Motor wires rise through the middle of a robot's turning base joint, and a fixed tube must keep them apart from the grease and rotating parts around it. Heights are from the base's reducer seat. The tube is held in a 45 H7 bore that runs from 0 down to 22 below. Above the seat it passes a reducer bore of 50, a rotating hub of 49, a 45 × 62 × 8 lip seal at 114 to 122, and a hole of 47 in the turret, whose top is at 126. A plastic liner, 39.4 mm outside, hangs inside it and is gripped by its 41.1 mm seat at 108 to 125. The seal turns round the tube at up to 190°/s, through 165° each way. We need 300 a year.

The seal needs a smooth, round, hard-wearing track, and the base needs a grease-tight joint, so the tube is turned from C45 and left bright. Turning alone would not do for the track: turned C45 has about 200 HB where a lip seal wants 45 HRC, some 420 HB, and its tool marks can carry grease past the lip. So the tube's outside from 112 to 123 is induction-hardened to at least 45 HRC, 1 mm deep, and plunge-ground last to 45 h11, Ra 0.2 to 0.8 µm. It is hardened before the tube is bored, as the finished 2 mm wall could warp and spoil the liner's seat. Its foot is 45.08 mm across. The 0.08 mm interference in the 22 mm deep bore holds it without screws and closes the grease path. A collar 48 across and 4 high lands on the seat and sets the press depth; it clears the reducer bore by 1 mm all round.

Above the collar the outside is 45, the seal's size, up to a chamfered end at 125. That leaves 2 mm to the rotating hub and 1 mm to the turret's hole. The 40 mm bore gives a wall of 2.5 mm and lets the liner slide through. The top opens to 41 over about 20 mm, where the liner is pressed in; the wall there is still 2 mm.

CAD program (build123d, mm):

```python
"""J1 cable tube. z runs up from the underside of the base; the base's reducer seat is at z = 140."""

import math
from dataclasses import dataclass
from build123d import *

DRILL_POINT = 140
LEAD_IN = 0.5  # chamfer on bores and spigots


def turned(profile, plane=Plane.XY):
    """The solid that a profile of (radius, height) sweeps round the plane's normal."""
    outline = Face(Wire.make_polygon([(r, 0, z) for r, z in profile]))
    return Solid.revolve(outline, 360, Axis.Z).moved(plane.location)


def drill(*patterns):
    for h in patterns:
        tip = h.drill_depth + h.drill_d / 2 / math.tan(math.radians(DRILL_POINT / 2))
        mouth = [(0, 0), (h.seat[0] / 2, 0), (h.seat[0] / 2, -h.seat[1]), (h.d / 2, -h.seat[1])] if h.seat[0] else [(0, 0), (h.d / 2, 0)]
        if h.sunk:
            mouth = [(0, 0), (h.sunk / 2, 0), (h.d / 2, (h.d - h.sunk) / 2)]
        pilot = [(h.drill_d / 2, -h.depth)] if h.pitch else []
        point = [(h.drill_d / 2, -h.drill_depth)] if h.drill_depth > h.depth else []
        end = [(0, -h.depth)] if h.through else [*pilot, *point, (0, -tip)]
        add([turned([*mouth, (h.d / 2, -h.depth), *end], Plane(h.plane.location * Pos(u, v))) for u, v in h.spots], mode=Mode.SUBTRACT)


BASE_CEILING = 118
J1_OUTPUT_Z = 140
J1_TUBE_D, J1_TUBE_COLLAR_R = 45, 24
DRUM_TOP = 266


@dataclass(frozen=True)
class Round:
    """A turned piece: (radius, z) along its outside and its bore, both with z rising."""

    outside: list
    inside: list = ()

    @property
    def profile(self):
        return [*self.outside, *(self.inside[::-1] or [(0, self.outside[-1][1]), (0, self.outside[0][1])])]


def turned_piece(shape, *holes):
    with BuildPart() as piece:
        with BuildSketch(Plane.XZ):
            Polygon(*shape.profile, align=None)
        revolve(axis=Axis.Z)
        drill(*holes)
    return piece.part


TUBE_R, TUBE_GRIP, TUBE_TOP = J1_TUBE_D / 2, 0.04, DRUM_TOP - 1  # pressed into the base
LINER_SEAT = 41
LINER_SEAT_Z = TUBE_TOP - 20
# The seal's track, z = 252 to 263, is induction-hardened to at least 45 HRC before boring, and plunge-ground last to 45 h11, Ra 0.2 to 0.8
J1_TUBE = Round(
    [(TUBE_R - 0.5, BASE_CEILING), (TUBE_R + TUBE_GRIP, BASE_CEILING + 2), (TUBE_R + TUBE_GRIP, J1_OUTPUT_Z), (J1_TUBE_COLLAR_R, J1_OUTPUT_Z), (J1_TUBE_COLLAR_R, J1_OUTPUT_Z + 4), (TUBE_R, J1_OUTPUT_Z + 5.5), (TUBE_R, TUBE_TOP - 2), (TUBE_R - 0.7, TUBE_TOP)],
    [(21, BASE_CEILING), (20, BASE_CEILING + 1), (20, LINER_SEAT_Z - 2), (LINER_SEAT / 2, LINER_SEAT_Z - 1), (LINER_SEAT / 2, TUBE_TOP - LEAD_IN), (LINER_SEAT / 2 + 0.3, TUBE_TOP)],
)

result = turned_piece(J1_TUBE)
```
